- Covers the status lamp in a training drone's tail wall, so that it can be seen from behind; green light.
- Datum: the wall's outer face at its top rim.
- Neighbour: a notch through the 2.5 mm wall, open at the rim, 23.0 mm wide there, 16.5 at its foot and 19.5 deep. A gasket closes over the rim, so nothing may stand above it.
- Lamp: a plate bonded behind the lens, 2.5 mm in from the wall's face. It reaches from 1 to 19 below the rim, 21.6 wide at its top and 15.6 at its foot. Its LED is 5 mm across, 10.5 below the rim, and reaches 3 mm forward from the plate.
- Showers, sun and knocks from handling; no working load.
- 1,000 a year.

The lens must pass light, close the notch and take knocks, so it is moulded in green polycarbonate. The grade must be UV-stabilised, as plain polycarbonate yellows and turns brittle in the sun.

It is a plug with a flange. The plug fills the wall's 2.5 mm with 0.15 mm at the sides and foot for adhesive, and stops 0.3 mm below the rim. The flange overlaps the notch by 1.5 mm at the sides and foot, which hides the glue line and sheds water.

The head stands out 4 mm with flanks at 10°, so the light also shows from the side. Its front is 1.5 mm thick. The hollow behind runs to 2.5 mm beyond the wall's face, which leaves 2 mm in front of the LED. It has 3° of draft, and all its faces draw straight from the mould. The plug's rear edge is the seat to which the lamp's plate is bonded.

The model, in CadQuery:

```python
"""Tail lens, drawn on its back: z points out of the wall from its outer face, y points up and is 0 at the rim."""

import math
import cadquery as cq

DRAFT = 1  # on walls
WALL = 2.5
BOND = 0.15  # the glue line round a moulding
LAMP_TOP_W, LAMP_FOOT_W, LAMP_H, LAMP_OUT, LAMP_LAP, LAMP_WALL = 26, 19, 21, 4, 1.5, 1.5


def lamp_outline(less=0):
    """The lamp's outline, moved inward by less."""
    slope = (LAMP_TOP_W - LAMP_FOOT_W) / 2 / LAMP_H
    side = less * math.hypot(1, slope)
    foot = LAMP_FOOT_W / 2 + slope * less - side
    top = LAMP_TOP_W / 2 - slope * less - side
    return [(-foot, less - LAMP_H), (foot, less - LAMP_H), (top, -less), (-top, -less)]


def lamp_notch(less, top):
    """The outline of the lamp's notch in the tail wall, open at the top."""
    a, b, c, d = lamp_outline(less)
    flare = (c[0] - b[0]) / (c[1] - b[1]) * (top - c[1])
    return [a, b, (c[0] + flare, top), (d[0] - flare, top)]


lens = cq.Workplane("XY").polyline(lamp_outline()).close().extrude(LAMP_OUT, taper=10)
plug = (
    cq.Workplane("XY")
    .polyline(lamp_notch(LAMP_LAP + BOND, -0.3))
    .close()
    .extrude(-WALL, taper=DRAFT)
)
hollow = (
    cq.Workplane("XY", origin=(0, 0, -WALL))
    .polyline(lamp_outline(LAMP_LAP + LAMP_WALL))
    .close()
    .extrude(WALL + LAMP_OUT - LAMP_WALL, taper=3)
)

result = lens.union(plug).cut(hollow)
```
